The robot's body is an aluminium box, and its 2.4 GHz antenna is stuck inside the back. Design the panel that closes the back and carries the controls.

Datum: floor level on the centreline, x to the robot's left. The opening is 230 mm wide and reaches from the bottom edge up to 137 mm. The panel sits in a 3 mm gap between the tray's flange and the outer back. Inside, there is room for 280 mm of width, from 32 to 145 mm high.

- Outer back: 4.5 mm holes at x ±125, heights 44 and 132.
- Tray flange: M4 nuts at x ±20, height 67.5.
- Rocker switch: cut-out 26 × 13 at (−38, 120).
- Fuse holder: 24.5 × 10.5 at (12, 120), M3 ears 34 apart.
- Inertial sensor: M3, 20 apart, at (95, 124).
- Antenna: 40 × 8, stuck to the panel's inner face at (20, 98).
- Behind it: a micro-USB socket at (50, 79), and four outlets in a row about 34 mm long at (−94.5, 80).

Loads are fingers and plugs. 200 a year.

Metal here would close the box round the antenna, so the panel is plastic: 3 mm white ABS sheet, which fills the gap exactly. Everything on it is a hole or a window, so a CNC router makes it in one setting, and a changed connector costs only a new cutting file. A laser won't do: it melts the edges of ABS and gives off hydrogen cyanide. A 1 mm cutter finishes the corners of the switch and fuse cut-outs, to a radius of 0.5 mm.

It measures 268 × 110 mm, from 34 to 144 mm high. That overlaps the opening by 19 mm at each side and 7 mm at the top, and leaves 1 mm under the deck.

ABS creeps under a screw's clamp. The two holes to the tray's flange are therefore 7.2 mm, for headed brass sleeves that carry the clamp past the plastic. The four outer holes are 4.5 mm, in line with those of the outer back. The USB window is 13 × 9 mm, to pass the plug's body and not just its tip. One window of 36 × 8 mm serves all four outlets.

The part in build123d (millimetres):

```python
"""Rear panel. Carries switch, fuse, antenna and inertial unit, with windows for USB and outlets.

Drawn lying flat: y is the height above the floor, and z points into the robot.
"""

import math
from build123d import *

CLEAR = {2: 2.4, 3: 3.4, 4: 4.5, 5: 5.5, 6: 6.6, 8: 9}  # clearance holes
REAR_SCREWS = [(x, z) for x in (-125, 125) for z in (44, 132)]
TRAY_Z = 56
FLANGE_SCREWS = [(-20, 67.5), (20, 67.5)]
REAR_W, REAR_T, REAR_Z = 268, 3, (34, 144)
SWITCH_AT, SWITCH_CUT = (-38, 120), (26, 13)
FUSE_AT, FUSE_CUT, FUSE_EARS = (12, 120), (24.5, 10.5), 34  # takes an ATO blade fuse
IMU_AT = (95, 124)
IMU_HOLES = 20
USB_WINDOW, OUTLET_WINDOW = (13, 9), (36, 8)  # the first passes a micro-B plug
LIMITER_D = 7
STANDOFF_H = 20
PCB_T = 1.6
PCB_Z = TRAY_Z + STANDOFF_H
CONTROLLER_AT = (34, 12)
USB_PORT = 16
POWER_AT = (-134, 56)
OUTLETS = [26 + 9 * k for k in range(4)]


def ring(diameter, count, start, centre=(0, 0)):
    angles = [math.radians(start + 360 * k / count) for k in range(count)]
    return [(centre[0] + diameter / 2 * math.cos(a), centre[1] + diameter / 2 * math.sin(a)) for a in angles]


def circles(points, diameter, mode=Mode.SUBTRACT):
    """Holes in the sketch that is being drawn."""
    with Locations(*points):
        Circle(diameter / 2, mode=mode)


sockets = PCB_Z + PCB_T
with BuildPart() as panel:
    with BuildSketch():
        with Locations((0, sum(REAR_Z) / 2)):
            RectangleRounded(REAR_W, REAR_Z[1] - REAR_Z[0], 3)
        circles(REAR_SCREWS, CLEAR[4])
        circles(FLANGE_SCREWS, LIMITER_D + 0.2)
        circles(ring(FUSE_EARS, 2, 0, FUSE_AT) + ring(IMU_HOLES, 2, 0, IMU_AT), CLEAR[3])
        with Locations(SWITCH_AT):
            Rectangle(*SWITCH_CUT, mode=Mode.SUBTRACT)
        with Locations(FUSE_AT):
            Rectangle(*FUSE_CUT, mode=Mode.SUBTRACT)
        with Locations((CONTROLLER_AT[0] + USB_PORT, sockets + 1.4)):
            RectangleRounded(*USB_WINDOW, 2, mode=Mode.SUBTRACT)
        with Locations((POWER_AT[0] + sum(OUTLETS) / len(OUTLETS), sockets + 2.4)):
            RectangleRounded(*OUTLET_WINDOW, 1, mode=Mode.SUBTRACT)
    extrude(amount=REAR_T)

result = panel.part
```
